Design the cross rod that ties the two outer legs of a folding footrest; each footrest has two, so 40,000 are needed a year. The legs' inside faces are 114 mm apart, and each leg can be entered by up to 15 mm without breaking through. The joints are permanent. One of the rods also catches the tread, a 74 mm wide board centred between the legs, which hooks over it with slots 8 mm wide and must drop on and lift off freely. Through the board's edges the rod takes up to 860 N, half on each side, without lasting bend. It is handled often, indoors, and the whole footrest must stay light.

The board's edge is 20 mm from the leg, and the leg may carry the rod some 7 mm further in. If the joint gives no clamping, the moment is 430 x 27 = 11.6 N·m, or 550 MPa in a 6 mm rod.

Cold-drawn C45 wire yields at 565 MPa or more, so it holds without hardening, though with little to spare until the glued joint's support is tested. A 5 mm rod would see about 950 MPa. An 8 mm rod would have no play in the slot; 6 mm leaves 2 mm.

The length is 142 mm: 114 mm between the legs and 14 mm in each. Stopping 1 mm short of the deepest entry leaves room for epoxy and keeps the rod's length from setting the frame's width. Chamfers of 0.5 mm lead the ends in.

Wire is straightened, cut off, chamfered, knurled at both ends for the epoxy and zinc plated against handling. Both positions use the same rod.

The part in FreeCAD (millimetres):

```python
"""Long rod. The diamond knurl, 12 mm long on each end, is not drawn."""

import FreeCAD as App
import Part
from FreeCAD import Vector

BOARD_W = 74
SIDE_PLAY = 1  # on each side: the board's width moves 1.3 through the year
LEG_T = 18
ROD_D, ROD_CHAMFER = 6, 0.5
ROD_GRIP = 14  # length of rod in each seat
NYLON_T = 1
INNER_Y = BOARD_W / 2 + SIDE_PLAY  # inside faces of the inner legs, which turn between the board and the outer legs
OUTER_Y = INNER_Y + LEG_T + NYLON_T  # inside faces of the outer legs, past a nylon washer
LONG_ROD_L = 2 * (OUTER_Y + ROD_GRIP)

half = Part.makeCylinder(ROD_D / 2, LONG_ROD_L / 2, Vector(0, 0, 0), Vector(0, 1, 0))
end_edges = [e for e in half.Edges if e.CenterOfMass.y > LONG_ROD_L / 2 - ROD_CHAMFER]
half = half.makeChamfer(ROD_CHAMFER, end_edges)

result = half.fuse(half.mirror(Vector(0, 0, 0), Vector(0, 1, 0)))
Part.show(result)
```
